We need the flat ring that a cargo container offers to a tug docking in orbit; two a year. It is welded inside a collar whose lip has a 1,080 mm radius and is 15 mm thick. All positions count from the ring's centre, and angles run counter-clockwise as seen from the tug. Twelve hooks, 90 by 40 mm, come through at radius 965, every 30° from 0°, with their length along the circle, then turn 90° and lock behind the ring. Three guide petals, 316 mm wide, enter at 0°, 120° and 240°, inside radius 850, and must correct the last of the roll error. Six steel strikers, 110 mm across, sit at radius 760, at 30° and every 60° on, each held by one M8 screw. A magnet pulls on each striker with 2.5 kN, and each hook pulls on the ring with 5. A connector with a 40 mm plug and four M4 screws on a 40 mm square sits at radius 965, at 15°. The joint holds no air.

This is a flat plate with many openings and no pressure to hold, so I cut it by laser from 15 mm 6061-T6, then drill and tap it. The thickness matches the collar's lip. A magnet's 2.5 kN acts 320 mm from the weld and bends a 60° share of the rim to about 19 MPa; a hook's 5 kN acts 115 mm from it and bends a 30° share to about 27.

The hook slots are 46 by 100 mm. That leaves 3 mm beside a hook and 5 at each end, and a turned hook bears on 22 mm of plate at either end. The petal notches are 320 mm wide, so 2 mm a side is all the roll error that remains. Between them the plate runs in to radius 690 as three lobes, each carrying two strikers with 15 mm of metal inside their edge. The outside is 0.1 mm under the lip's radius for the weld.

The part in build123d (millimetres):

```python
"""Passive face. The side at z = 15 faces the tug, and 0° lies along +x. The three notches take the tug's guide petals, which cam out the roll error."""

import math
from build123d import *

FIT_UP = 0.1  # gap left for the weld to the collar's lip
FACE_R = 1080
WELL_R = 850
FACE_T = 15
HOOK_R, HOOKS = 965, [30 * k for k in range(12)]
HOOK_L = 90
HOOK_W = 40
LOBE_R, NOTCH_W, PETALS = 690, 320, (0, 120, 240)
CAPTURE_R = 760
MAGNETS = [30 + 60 * k for k in range(6)]
UMBILICAL_A = 15
UMBILICAL_D = 40
UNIT_FLANGE_HOLES = 40
FOOT = (Align.CENTER, Align.CENTER, Align.MIN)
UP = Vector(0, 0, 1)


def outward(a):
    return Vector(math.sin(math.radians(a)), -math.cos(math.radians(a)), 0)


def polar(r, a, z=0):
    return outward(a) * r + UP * z


def at_bearing(r, a, z=0):
    """A point in the frame of a piece that is centred on its own +x."""
    return polar(r, a + 90, z)


def grid(length, width):
    return [(x * length / 2, y * width / 2) for x in (-1, 1) for y in (-1, 1)]


def meridian(a=0):
    return Plane((0, 0, 0), x_dir=at_bearing(1, a), z_dir=at_bearing(1, a - 90))


def outline(points, plane=Plane.XY):
    """A third number is the radius of that corner."""
    with BuildSketch(plane) as sketch:
        Polygon(*(point[:2] for point in points), align=None)
        for x, y, radius in (point for point in points if len(point) > 2):
            fillet(sketch.vertices().sort_by_distance((x, y))[0], radius)
    return sketch.sketch


def band(r, thickness, height, low=0):
    return [(r, low), (r + thickness, low), (r + thickness, low + height), (r, low + height)]


def hoop(profile, angle=360):
    """Adds a profile (r, z) turned about z, centred on +x."""
    revolve(outline(profile, meridian(-angle / 2)), Axis.Z, angle)


def peg(d, at, along, length, mode=Mode.ADD):
    with Locations(Plane(Vector(at), z_dir=Vector(along))):
        Cylinder(d / 2, length, align=FOOT, mode=mode)


def bore(d, at, along, depth):
    peg(d, at, along, depth, Mode.SUBTRACT)


def bores(d, points, z, depth):
    """Holes that go down from z."""
    with Locations([(x, y, z - depth) for x, y in points]):
        Cylinder(d / 2, depth, align=FOOT, mode=Mode.SUBTRACT)


UNIT_FLANGE = grid(UNIT_FLANGE_HOLES, UNIT_FLANGE_HOLES)


def umbilical_seat():
    seat = at_bearing(HOOK_R, UMBILICAL_A)
    bore(UMBILICAL_D, seat, UP, FACE_T)
    bores(4, [(seat.X + x, seat.Y + y) for x, y in UNIT_FLANGE], FACE_T, FACE_T)


def hook_slots():
    with BuildSketch() as slots:
        with PolarLocations(HOOK_R, len(HOOKS)):
            RectangleRounded(HOOK_W + 6, HOOK_L + 10, 8)
    return slots.sketch


with BuildPart() as face:
    hoop(band(LOBE_R, FACE_R - FIT_UP - LOBE_R, FACE_T))
    extrude(hook_slots(), FACE_T, mode=Mode.SUBTRACT)
    umbilical_seat()
    with BuildSketch():
        with PolarLocations(WELL_R - 150, len(PETALS)):
            RectangleRounded(300, NOTCH_W, 20)
    extrude(amount=FACE_T, mode=Mode.SUBTRACT)
    bores(8, [tuple(at_bearing(CAPTURE_R, a))[:2] for a in MAGNETS], FACE_T, FACE_T)

result = face.part
```
